- Carries grease from the side of a linear unit's carriage to the holder of its ball nut.
- Datum: the holder's side face. An M6 thread, 9.5 mm deep, opens there.
- The carriage's outer face is 69.5 mm away. A 9.5 mm hole leads through the carriage, in line with the thread, and widens to 11 mm over the last 2 mm.
- At the outer end sits a standard M6 grease nipple: thread 6 mm long, head 3 mm high with a 7 mm hexagon. It must not stand out of the carriage.
- The fitter reaches only the nipple's hexagon, and tightens the whole to 1 N m. The joint at the holder is sealed with thread sealant.
- One per unit, 200 a year.

One piece has to seal in the holder, carry the nipple and be turned in from outside. Thick-walled tube in brass C360 already has the 3 mm bore, so it is sawn, and only its ends are turned and threaded.

The length from shoulder to outer end is 66.5 mm: 69.5 less the nipple's 3 mm head, which then ends flush. The 9 mm outside leaves 0.25 mm all round in the carriage's hole, so the tube doesn't tie holder and carriage together. It also leaves 1.5 mm of wall outside the nipple's M6 thread, which is 7.5 mm deep for a 6 mm shank.

The inner end has an M6 thread reaching 8 mm, with a 4.6 mm relief so that the shoulder seats. That neck is the weak section, with 0.8 mm of wall. At 1 N m its shear stress is 1000/15.6 = 64 N/mm², which brass bears, but the tube shouldn't be tightened much harder.

CAD program (CadQuery, mm):

```python
"""Grease tube. Its shoulder bears on z = 0."""

import math
import cadquery as cq

PITCH = {4: 0.7, 6: 1, 8: 1.25, 10: 1.5}  # ISO coarse threads
CORE = {4: 3.3, 6: 5, 8: 6.8, 10: 8.5}  # their tap drills
DRILL_POINT = 140
EDGE = 0.3  # chamfer of tapped and small holes
ROOM = 0.5  # play, each way, where the tolerances of several extrusions add up
CARRIAGE_W = 170
CHANNEL_W = 32
HOLDER_W = CHANNEL_W - 2 * ROOM
NIPPLE_M = 6
NIPPLE_H = 3
NIPPLE_DEEP = 7.5
TUBE_D, TUBE_BORE, TUBE_L = 9, 3, (CARRIAGE_W - HOLDER_W) / 2 - NIPPLE_H  # the nipple ends flush
TUBE_THREAD = 8
TUBE_RELIEF_D = 4.6
TUBE_RELIEF_W = 2


def drill_tip(d):
    return d / 2 / math.tan(math.radians(DRILL_POINT / 2))


def drilled_depth(m, deep):
    """Depth, at full diameter, of the tap drill under a thread of that depth."""
    return deep + 1.6 * PITCH[m]


core = CORE[NIPPLE_M]
drilled = drilled_depth(NIPPLE_M, NIPPLE_DEEP)
tapped_hole = (
    cq.Workplane("XZ", origin=(0, 0, TUBE_L))
    .polyline([(0, 0), (NIPPLE_M / 2, 0), (NIPPLE_M / 2, -NIPPLE_DEEP), (core / 2, -NIPPLE_DEEP),
               (core / 2, -drilled), (0, -drilled - drill_tip(core))])
    .close()
    .revolve(360, (0, 0), (0, 1))
)

run = (NIPPLE_M - TUBE_RELIEF_D) / 2
tube = (
    cq.Workplane("XZ")
    .polyline([(0, -TUBE_THREAD), (TUBE_RELIEF_D / 2, -TUBE_THREAD), (NIPPLE_M / 2, run - TUBE_THREAD),
               (NIPPLE_M / 2, -TUBE_RELIEF_W), (TUBE_RELIEF_D / 2, -TUBE_RELIEF_W), (TUBE_RELIEF_D / 2, 0),
               (TUBE_D / 2 - EDGE, 0), (TUBE_D / 2, EDGE), (TUBE_D / 2, TUBE_L), (0, TUBE_L)])
    .close()
    .revolve(360, (0, 0), (0, 1))
    .faces("<Z").workplane(origin=(0, 0, 0)).hole(TUBE_BORE)
    .cut(tapped_hole)
)

result = tube
```
